A rover's wheel hangs on a fixed axle stub, and this part holds the stub down on its arm. A dealer must be able to release it with a hex key.

Datum: the stub's axis is x, z is up, and the origin is the middle of the seat. The stub is 14.8 mm thick with flats at z = ±6, which run from its end at x = -12 to a shoulder at x = 16; the lower one rests in the arm. The arm's seat is at z = -0.5 and has four M5 threads at x = ±10, y = ±12, tightened to 3 N m. The arm steps up at y = -21.5, with a 2 mm root radius. Its fork for the damper stands up at x = -17.5, from y = 7 outward. The wheel's hub turns at x = 18.

The motor twists the stub with up to 13 N m. At full bump 700 N lifts the wheel, 73 mm out. Outdoor use; 800 pieces a year.

It must press on the flat and never bottom on the arm. Its underside is therefore at z = 0.5, 1 mm above the seat, and a groove 15 mm wide reaches up to the flat at z = 6.

Four M5 screws at 3 N m pull with about 12 kN. Over the groove 6 mm of metal remains, 32 mm long. Between screw rows 24 mm apart this bends with about 59 N m, or 307 MPa. That would yield 6061-T6, so I mill it from 7075-T6.

To keep the whole 8.7 mm wide flat in contact against the 13 N m twist takes 13,000 × 3 / 8.7, or about 4.5 kN, of this force. The plan is 32 × 38 mm, which stays 2 mm from the hub, 2.5 mm from the arm's step and 1.5 mm from its fork. The outer end is level with the shoulder of the flats, so the clamp is pushed inward, by the 0.25 mm play of its screws, before they are tightened.

The part in build123d (millimetres):

```python
"""Axle clamp. Bears on the axle's upper flat, and stands 1 clear of the arm."""

from build123d import *

CLEAR = {3: 3.4, 4: 4.5, 5: 5.5, 6: 6.6}
AXLE_FLATS = 12
ARM_H = 24
FOOT_X0 = 156
FOOT_X1 = 188
SEAT_Z = -0.5
AXLE_GROOVE_W = 15
CLAMP_L = 38
CLAMP_HOLES = [(x, y) for x in (-10, 10) for y in (-12, 12)]


def holes(places, diameter, mode=Mode.SUBTRACT):
    with Locations(*places):
        Circle(diameter / 2, mode=mode)


def level(z):
    return Plane.XY.offset(z)


with BuildPart() as clamp:
    with BuildSketch(level(-SEAT_Z)):
        RectangleRounded(FOOT_X1 - FOOT_X0, CLAMP_L, 3)
        holes(CLAMP_HOLES, CLEAR[5])
    extrude(amount=ARM_H / 2 + SEAT_Z)
    Box(50, AXLE_GROOVE_W, AXLE_FLATS, mode=Mode.SUBTRACT)

result = clamp.part
```
